- Keeps a small rocking lock pressed into a cutter blade, whichever way up the tool is held.
- Datum: the rocker's pin, 2 mm in diameter; u along the blade toward the tooth, v up from the blade.
- Room on the pin: 3.2 mm, between the rocker's side and a lug.
- The fixed end can rest on a flat floor at v = -1.9, on the side away from the tooth, out to about u = -7.
- The moving end must press down on the rocker's top, at v = -0.5, between u = 6 and 9. The rocker is 3 mm wide and lies beside the spring, not under it.
- Motion: the rocker lifts 20°. This should add no more than 20 N mm, so that the release button stays light.
- 100,000 a year; damp and dust.

With only 3.2 mm free on the pin, a torsion coil on the pin itself is the compact answer. Spring steel wire of 0.6 mm, three turns at 0.63 mm pitch, comes to 2.5 mm long. The coil is 2.4 mm inside, so it has 0.2 mm all round the pin to tighten into.

The first leg, 6.5 mm long, lies on the floor. The second runs toward the tooth and then bends sideways into a toe, because the rocker is beside the coil. The toe crosses the rocker's top 7.5 mm from the pin. The coil is left-handed, so that it winds up as the rocker lifts.

The rate is about 0.65 N mm per degree (206,000 × 0.6⁴ / (10.8 × 3 × 3.5) per turn). A lift of 20° adds 13 N mm, inside the limit. The wire is blackened.

The program draws the spring free, as it is wound. Wound so that the toe just touched the seated rocker, it would not press at all, and the lock could drop out of the blade when the tool is turned over. So the free shape has its second leg 12° lower than that (a wrap of 1077° instead of 1089°). The play on the pin gives back about 3° of that. The other 9° hold the rocker down with about 6 N mm, and at full lift the whole moment is about 19 N mm.

The part in FreeCAD (millimetres):

```python
"""Hook spring, drawn free, as it is wound.

z runs along the rocker's pin toward the rocker, from the middle of the first leg's wire.
x points down to the blade and y away from the tooth: u = -y and v = -x, but for a turn of 0.9 degrees.
"""

import math

import FreeCAD as App
import Part
from FreeCAD import Vector

# The wrap is 12 degrees less than where the toe just touches the seated rocker, so that the fitted spring presses.
KEEPER = dict(wire=0.6, radius=1.5, pitch=0.63, wrap=1077, first=6.5, second=6.4, toe=1.5, toe_radius=1, left=True)


def wire_path(radius, pitch, wrap, first, second, toe=0, toe_radius=0, left=False, **_):
    """The centre line of a torsion spring about z. Its coil starts on +x, and a toe turns up from its second leg."""
    hand = -1 if left else 1
    angle = math.radians(hand * wrap)
    out = Vector(-hand * math.sin(angle), hand * math.cos(angle), 0)
    up = Vector(0, 0, 1)

    coil = Part.makeHelix(pitch, pitch * wrap / 360, radius, 0, left).Edges[0]
    coil_start = coil.valueAt(coil.FirstParameter)
    coil_end = coil.valueAt(coil.LastParameter)
    leg_end = coil_end + out * second
    start = Part.makeLine(Vector(radius, -hand * first, 0), coil_start)
    leg = Part.makeLine(coil_end, leg_end)
    edges = [start, coil, leg]
    if toe:
        half = math.sqrt(0.5)
        bend_middle = leg_end + (out * half + up * (1 - half)) * toe_radius
        bend_end = leg_end + (out + up) * toe_radius
        bend = Part.Arc(leg_end, bend_middle, bend_end).toShape()
        edges += [bend, Part.makeLine(bend_end, bend_end + up * toe)]
    return Part.Wire(edges)


sizes = KEEPER

path = wire_path(**sizes)
first_leg = path.Edges[0]
origin = first_leg.valueAt(first_leg.FirstParameter)
normal = first_leg.tangentAt(first_leg.FirstParameter)
profile = Part.Wire([Part.Circle(origin, normal, sizes["wire"] / 2).toShape()])
result = path.makePipeShell([profile], True, False, 0)
Part.show(result)
```
